We want one bearing for all the folding joints of a five-finger robotic hand. Two sit in each joint, one from each side, and run on a hardened 3 mm dowel pin (m6). That makes 20 a hand and 4,000 a year.

They are pressed into aluminium in some joints and into printed nylon in others. Both housings will be reamed to suit you. The thinnest housing has a radius of only 3.1 mm round the pin's axis.

The tightest joint measures 11 mm over the two outer bearing faces and has a 3.8 mm slot in its middle, where a spring moves. Nothing may stand into that slot. The outer faces also rub on the fork beside them, so they take the side thrust.

Each bearing carries up to 140 N, mostly standing still, and swings through about 90° in a second. It is greased at assembly, and the joints are open to room dust.

At 140 N and slow swinging, a plain bronze sleeve is enough: 140 / (3 x 3.6) = 13 MPa. A ball bearing for a 3 mm pin is at least 6 mm across and would leave 0.1 mm of the thinnest housing.

The length follows from the tightest joint: (11 - 3.8) / 2 = 3.6 mm, flush with the slot. There is no flange. The end face itself stands at the joint's side and takes the thrust.

The outside is 4.04 mm, a wall of about 0.5 mm, and leaves at least 1.1 mm of housing. In aluminium the seat is 4.00 mm. Nylon yields, so its seat is 3.95 mm and the same bush grips there too.

The bore is turned to 3.05 mm. Pressing into aluminium takes up about half of the 0.05 mm of play. In nylon the seat stretches instead: the bore closes by only about 0.003 mm, and nearly all of the play stays. A 0.15 mm chamfer on one outer edge starts the bush in its seat.

With 4,000 a year, it is turned, reamed and parted from bar in one chucking.

The model, in build123d:

```python
"""Bush."""

from build123d import *

LEAD_IN = 0.3  # chamfer at the mouths of the housings' seats; the bush has half of it on one outside edge
PIVOT_D = 3
BUSH_D, BUSH_L, BUSH_PRESS = 4, 3.6, 0.04
BUSH_PLAY = 0.05  # as turned; pressing the bush into aluminium takes up about half of it, into nylon hardly any
bore = PIVOT_D + BUSH_PLAY
outside = BUSH_D + BUSH_PRESS
length = BUSH_L
lead = LEAD_IN / 2

with BuildPart() as ring:
    with BuildSketch():
        Circle(outside / 2)
        Circle(bore / 2, mode=Mode.SUBTRACT)
    extrude(amount=length)
    if lead:
        chamfer(ring.faces().sort_by(Axis.Z)[-1].outer_wire().edges(), lead)

result = ring.part
```
